In a window cleaning robot, damp exhaust air passes from the top of a fan outlet into a duct, and this part seals the joint; 100,000 are needed a year. Measured from the flat underside of the duct's floor, the outlet's rim lies 3.7 mm below at rest and moves an estimated 0.55 mm further away when the fan pulls. Both openings are curved slots on an arc of 38.4 mm radius that spans 40 degrees between the centres of its round ends: the floor's is 7 mm wide, the rim is 7.4 mm wide inside and 10 mm outside, and the floor around the slot is flat for 5.7 mm.

The gap opens at work, so the seal needs travel more than stiffness. I use soft EPDM sponge, 6 mm thick, with an adhesive face for the duct's floor. At rest it is squeezed by 2.3 mm, or 38%. With the fan pulling it still keeps about 1.75 mm, or 29%. At roughly 5 kPa over the rim's narrow edge it pushes back with only about half a newton, so it does not bend the floor.

The ring is 6 mm wide all round. The rim bears near its inner edge and has 4.2 mm of sponge outside it, which gives the adhesive enough area. It forgives only a little misplacement of the duct, since any shift brings one side of the rim nearer the hole: the rim's full width stays on the sponge up to 0.5 mm, and at 1.8 mm that side comes off it. The hole is 6.4 mm wide, so the sponge reaches 0.3 mm past the floor's edge. A flat ring of one thickness is cut with a steel-rule die.

CAD program (FreeCAD, mm):

```python
"""Duct gasket. Soft EPDM sponge, about 5 kPa as squeezed. It follows the outlet's rim when the suction draws that away from the duct's floor. z = 0 is the face toward the rim; the adhesive face, z = 6, lies on the floor's underside."""

import math
import FreeCAD as App
import Part
from FreeCAD import Vector

STACK_R = 38.4
STACK_W = 7
DUCT_GASKET_T = 6
DUCT_GASKET_W = 6
DUCT_GASKET_IN = 0.3


def polar(r, degrees):
    return Vector(r * math.cos(math.radians(degrees)), r * math.sin(math.radians(degrees)), 0)


def stack_outline(inset):
    r = STACK_W / 2 - inset
    outer = [polar(STACK_R + r, a) for a in (70, 90, 110)]
    inner = [polar(STACK_R - r, a) for a in (110, 90, 70)]
    left = polar(STACK_R, 110) + polar(r, 200)
    right = polar(STACK_R, 70) + polar(r, -20)
    arcs = [
        Part.Arc(*outer),
        Part.Arc(outer[2], left, inner[0]),
        Part.Arc(*inner),
        Part.Arc(inner[2], right, outer[0]),
    ]
    return Part.Face(Part.Wire([arc.toShape() for arc in arcs]))


height = Vector(0, 0, DUCT_GASKET_T)
gasket = stack_outline(DUCT_GASKET_IN - DUCT_GASKET_W).extrude(height)
gasket = gasket.cut(stack_outline(DUCT_GASKET_IN).extrude(height))

result = gasket
Part.show(result)
```
